Between fuselage and boom, a survey drone's wing needs one rib to keep its two thin skins and its two spars in place. The rib's inboard face is near 330 mm from the centreline. Dimensions are in mm from the root's leading edge (y) and the chord plane (z).

- Section there: leading edge y 10.7, chord 275, thickness 44, camber 11.
- Skins are 1 thick and are bonded to the rib's edge.
- Spars: Ø30 at y 120, z 9, and Ø16 at y 218, z 8; both are bonded in.
- Two Ø6 power leads and several thin cables pass between the spars, from y 143 to 172, around z 10.
- Foam cores stand against both faces.
- The rib slides on along the spars.
- Loads are local: skin pressure averages 1.2 kPa at 3 g.
- Low mass; 300 a year, one pattern for both wings.

Loads are small and the outline is everything, so I laser-cut the rib from 3 mm birch plywood. It bonds well to foam, skin and carbon, and a flat piece serves either wing when turned over.

The outline lies 1.1 mm inside the wing's surface: 1 mm for the skin and 0.1 mm for adhesive. The spar bores are 30.2 and 16.2 mm, which leaves the same bond line and lets the rib slide on.

Two windows lighten it. The rear one, from y 139 to 202 and about 20 mm high, is also the way through for the leads. The front one runs from y 29 to 99. Both stay about 3 mm or more inside the rib's edge.

The rib stops at y 262. There it is only about 9 mm high, and the skins close the last 24 mm by themselves.

The part in FreeCAD (millimetres):

```python
"""Wing rib A, laid flat: the wing's y runs along x here, and its z along y."""

import math
import FreeCAD as App
import Part
from FreeCAD import Vector

GLUE = 0.1  # bond line
RIB = 3
ROOT_X = 129
TIP_X = 1875
WING = ((ROOT_X, 0, 286, 45.8, 11.4), (TIP_X, 92, 194, 31, 7.8))
WING_SKIN = 1
MAIN_SPAR, REAR_SPAR = (120, 9, 30), (218, 8, 16)
RIB_XS = (330, 830, 1028.5, 1280, 1530, 1779.5)


def rounded(xs, ys, radius):
    box = Part.makeBox(xs[1] - xs[0], ys[1] - ys[0], RIB, Vector(xs[0], ys[0], -RIB / 2))
    return box.makeFillet(radius, [e for e in box.Edges if e.BoundBox.ZLength > RIB / 2])


def curve(points):
    spline = Part.BSplineCurve()
    spline.interpolate(Points=points, Parameters=[float(k) for k in range(len(points))])
    return spline.toShape()


def foil_row(rows, x):
    """Leading edge, chord, thickness and camber at x."""
    share = (x - rows[0][0]) / (rows[1][0] - rows[0][0])
    return [a + (b - a) * share for a, b in zip(rows[0][1:], rows[1][1:])]


def foil_point(row, t, inset=0.0, edge=1.1):
    """The point y + iz of a NACA four-digit section; t runs from -1 (lower trailing edge) round the nose to 1."""
    def point(t):
        nose, chord, thickness, camber = row
        s = t * t
        half = 5 * thickness * (0.2969 * abs(t) - 0.126 * s - 0.3516 * s ** 2 + 0.2843 * s ** 3 - 0.1036 * s ** 4) + edge * s
        return complex(nose + chord * s, camber * (1 - ((s - 0.4) / (0.4 if s < 0.4 else 0.6)) ** 2) + math.copysign(half, t))

    along = point(t + 1e-4) - point(t - 1e-4)
    return point(t) - 1j * inset * along / abs(along)


def foil_z(rows, x, y, side, inset=0.0):
    """Height of the upper (1) or lower (-1) surface."""
    row = foil_row(rows, x)
    return foil_point(row, side * math.sqrt((y - row[0]) / row[1])).imag - side * inset


def foil_face(row, inset, cut):
    """The section, inset under the skin and cut off at a y."""
    end = math.sqrt((cut - row[0]) / row[1])
    points = [foil_point(row, end * k / 16, inset) for k in range(-16, 17)]
    ends = [complex(cut, p.imag) for p in (points[0], points[-1])]
    corners = [Vector(p.real, p.imag, -RIB / 2) for p in (ends[0], *points[1:-1], ends[1])]
    return Part.Face(Part.Wire([curve(corners), Part.makeLine(corners[-1], corners[0])]))


def rib(rows, wall, x, cut, bores, windows):
    """A plywood rib with bores (y, z, diameter) and lightening windows (from y, to y)."""
    x += RIB / 2
    web = foil_face(foil_row(rows, x), wall + GLUE, cut).extrude(Vector(0, 0, RIB))
    for y, z, d in bores:
        web = web.cut(Part.makeCylinder(d / 2, RIB, Vector(y, z, -RIB / 2)))
    for ys in windows:
        top, bottom = min(foil_z(rows, x, y, 1, wall + 3) for y in ys), max(foil_z(rows, x, y, -1, wall + 3) for y in ys)
        web = web.cut(rounded(ys, (bottom, top), min(5, (top - bottom) / 2 - 0.5)))
    return web


x = RIB_XS[0]
bores = [(y, z, d + 2 * GLUE) for y, z, d in (MAIN_SPAR, REAR_SPAR)]
front = (foil_row(WING, x)[0] + 18, MAIN_SPAR[0] - 21)
rear = (139, 202)

result = rib(WING, WING_SKIN, x, 262, bores, [front, rear])
Part.show(result)
```
